Behind a mower's right-hand blade, a wall must contain stones and still let the clippings out. The blade's axis and the deck's underside are the datum.

- Blade: 410 mm across, 3,000 rpm, cutting 69 mm below the deck and, as the deck is set, 10 to 190 mm above the ground.
- Deck: 3 mm weldable steel. Its right skirt has its inner face 214 mm from the axis, reaches 75 mm down, and has a bend of 3.5 mm inside radius at the top.
- Towards the rear left, 66 degrees from straight back, the wall meets its neighbour chamber's wall at a plane 213.5 mm from the axis.
- Clippings leave rearward, on the skirt's side; a rubber curtain hangs further back.
- Tip speed is 64 m/s, so expect stones and constant wet grass.
- Quantity: 150 a year.

A wall that follows the blade keeps the gap even, so I roll a strip to 215 mm inside radius, 10 mm outside the tips. It's 3 mm S235, like the deck it is welded to, and heavy enough to take stones. The laser cuts every opening while the strip is flat. Wall and deck are painted after welding, against the wet grass.

The arc covers 133 degrees. At those ends the outer face just reaches the skirt on one side and the neighbour's plane on the other. The strip is 75 mm high, level with the skirt's foot, so it ends 6 mm below the cut and stops stones that fly level or upward. The ground lies 4 to 184 mm below its foot, so a stone struck downward can still pass under it.

Clippings leave through an outlet 60 degrees wide and 46 mm high, open at the foot, so it spans the cutting level and 40 mm above it. A band 29 mm high runs over it and ties the two sides together. At the skirt's end, a notch 4 mm high clears the deck's bend.

Stones can leave through the outlet too, at tip speed, for it lies at the blade's level. There the wall doesn't contain them, and only the rubber curtain is left to stop them. Before anyone works near the mower, it must pass a thrown-object test with that curtain, at the lowest and the highest cut.

The part in CadQuery (millimetres):

```python
"""Short chamber wall. The z axis is the blade's, and z = 0 is the wall's foot, 75 below the deck's underside.
Seen from above, it runs anticlockwise from the neighbour chamber's end, at +x, to the skirt."""

import math
import cadquery as cq

GA11 = 3.04
DECK_W = 824
DECK_H = 78
BLADE_AT = ((87, -195), (-87, 195))
BAFFLE_R = 215
BAFFLE_H = DECK_H - GA11
FRONT_BAFFLE_H = BAFFLE_H - 26  # for the walls ahead of the blades, not this one: they end 20 above the cut, so that a stalk which they bend still crosses the edge
OUTLET = (60, 20, 46)  # each rear wall lets the clippings out: over so many degrees, so many short of its end, so high
BAFFLE_GAP, BAFFLE_NOTCH = 0.05, (6, 4)  # the notch clears the skirt's bend: degrees, height
BLADE_LINE = math.degrees(math.atan2(BLADE_AT[1][1], BLADE_AT[1][0]))
BAFFLE_ENDS = [math.degrees(math.acos((reach - BAFFLE_GAP) / (BAFFLE_R + GA11))) for reach in (DECK_W / 2 - GA11 - BLADE_AT[1][1], math.hypot(*BLADE_AT[1]))]  # at the skirt, and at the other chamber
BAFFLE_ARCS = (BLADE_LINE + 90 - sum(BAFFLE_ENDS), 270 - BLADE_LINE - sum(BAFFLE_ENDS))
OUTLET_FROM = [arc - sum(OUTLET[:2]) for arc in BAFFLE_ARCS]


def wall_cuts(k, rear):
    """What is cut from the long (0) or short (1) wall: from which angle, over how many degrees, from and to which height.
    The top is notched at the end that meets the skirt, and a rear wall has its outlet."""
    high = BAFFLE_H if rear else FRONT_BAFFLE_H
    return [(k * (BAFFLE_ARCS[k] - BAFFLE_NOTCH[0]), BAFFLE_NOTCH[0], high - BAFFLE_NOTCH[1], high)] + [(OUTLET_FROM[k], OUTLET[0], 0, OUTLET[2])] * rear


k = 1
rear = True

high = BAFFLE_H if rear else FRONT_BAFFLE_H
wall = (
    cq.Workplane("XZ")
    .moveTo(BAFFLE_R, 0)
    .rect(GA11, high, centered=False)
    .revolve(BAFFLE_ARCS[k], (0, 0), (0, 1))
)
for start, arc, z0, z1 in wall_cuts(k, rear):
    cut = (
        cq.Workplane("XZ")
        .moveTo(BAFFLE_R, (z0 + z1) / 2)
        .rect(4 * GA11, z1 - z0)
        .revolve(arc, (0, 0), (0, 1))
        .rotate((0, 0, 0), (0, 0, 1), start)
    )
    wall = wall.cut(cut)

result = wall
```
